Inside a round buffer reservoir, a 500 V lead has to run dry from a plug at the top to a platinum wire at the bottom. This part houses it. Heights are from the reservoir's floor.

- Reservoir wall: 101.6 mm bore, 101.6 mm high, acrylic. The part is cemented to it and must not rise above its rim.
- Plug axis: 41.7 mm from the reservoir's axis.
- Top closure carrying the plug: a disc of 13.1 mm diameter and 8 mm height, upper face at 95.15 mm.
- Bottom closure: a disc of 13.1 mm diameter and 4 mm height. The wire leaves through it and bends at 2 mm radius onto the floor.
- The lid pushes and pulls the plug with 15 N.
- Neither buffer nor gas may get in. Buffer to 50 °C, bleach.
- 300 needed yearly.

A closed tube keeps buffer and hydrogen off the lead. I use cast acrylic tube, 19.05 mm outside and 12.7 mm bore, because it cements to the wall and to both closures. Raw bore is too rough for a cemented seal, so each end is turned out to 13.2 mm: 4 mm deep below, and from 87.15 mm up to the rim above. The steps set the depth of the discs.

The post runs from 8 mm above the floor, which leaves the wire room to bend out, up to the wall's rim. There it forms a recess 6.45 mm deep round the plug.

A flat 9 mm from the post's axis faces the reservoir wall. It is 6.2 mm wide; its edges touch the curved wall and its middle stands 0.1 mm off, which suits cement. Over 93.6 mm of height that is 580 mm², so 15 N loads the joint to under 0.03 MPa. At least 2.4 mm of wall remains behind the flat.

The model, in CadQuery:

```python
"""Cathode post. A disc shuts its foot, so that neither buffer nor the cathode's hydrogen reaches the lead.

The model's z = 0 is the post's lower end, 8 mm above the reservoir's floor. POST_TOP and the constants
in _Z count from a level 189.85 mm below that floor, which is itself at WALL_Z.
"""

import cadquery as cq

FLOOR_Z = 183.5
FLOOR_T = 6.35
WALL_Z = FLOOR_Z + FLOOR_T
INNER_H = 101.6
POST_D, POST_BORE, POST_FLAT, POST_TOP = 19.05, 12.7, 9, WALL_Z + INNER_H
CATHODE_POST_Z = WALL_Z + 8
PLUG_SEAT = 13.2
PLUG_H = 8
FOOT_H = 4
PIN_Z = 285


def tube(d, bore, length):
    return cq.Workplane("XY").circle(d / 2).circle(bore / 2).extrude(length)


foot_seat = cq.Workplane("XY").circle(PLUG_SEAT / 2).extrude(FOOT_H)
top_seat = (
    cq.Workplane("XY", origin=(0, 0, PIN_Z - PLUG_H - CATHODE_POST_Z))
    .circle(PLUG_SEAT / 2)
    .extrude(INNER_H)
)
# the flat is cemented to the inner wall, flush with its rim
flat = (
    cq.Workplane("XY")
    .box(POST_D, 2 * POST_D, POST_TOP - CATHODE_POST_Z, centered=(False, True, False))
    .translate((-POST_FLAT - POST_D, 0, 0))
)

result = (
    tube(POST_D, POST_BORE, POST_TOP - CATHODE_POST_Z)
    .cut(foot_seat)
    .cut(top_seat)
    .cut(flat)
)
```
